This hatch closes one battery bay in the deck of a rail cart and carries cargo at up to 49 kPa. Measured from its centre, the opening's sides lie 452 mm away across the cart, and its share of the opening ends 262 mm away along the cart, where a second hatch or the deck plate begins. The opening's corners have a 10 mm radius. The deck plate around it is 10 mm thick and must be flush with it. Two steel beams carry it, with their near edges 227 mm from the centre along the cart. Four ribs, 8 mm thick, are welded underneath at 130 and 390 mm on either side of the centre. A crane with two hooks lifts it out for battery service. We need 120 a year, for indoor use.

The hatch must lie flush, bear on both beams and lift out easily. It is one laser-cut S235 plate, 10 mm thick like the deck around it.

At 900 × 520 mm it leaves 2 mm to each boundary and rests 33 mm deep on each beam. Its corners have the same 10 mm radius as the opening.

Between ribs 260 mm apart, a strip 1 mm wide sees about 0.049 × 260²/10 = 330 N·mm. On 10²/6 = 16.7 mm³ that is 20 MPa. The ribs carry the longer way between the beams.

The plate weighs 0.90 × 0.52 × 0.010 × 7,850 = 37 kg, so it needs the crane. Two 26 mm hook holes lie 260 mm either side of the centre, midway between ribs, where a hook has room below.

CAD program (CadQuery, mm):

```python
"""Hatch. With two holes for crane hooks"""

import cadquery as cq

DECK_T = 10
END_Y = 1830
LIFT_D = 26
BEAM_T = 8
BAYS = 7
BAY = (2 * END_Y + BEAM_T) / BAYS
HATCH_X, HATCH_GAP, HATCH_CORNER, HATCH_HOOK_X = 452, 2, 10, 260  # HATCH_X: half the opening

result = (
    cq.Workplane("XY")
    .rect(2 * (HATCH_X - HATCH_GAP), BAY - 2 * HATCH_GAP)
    .extrude(DECK_T)
    .edges("|Z")
    .fillet(HATCH_CORNER)
    .pushPoints([(-HATCH_HOOK_X, 0), (HATCH_HOOK_X, 0)])
    .circle(LIFT_D / 2)
    .cutThruAll()
)
```
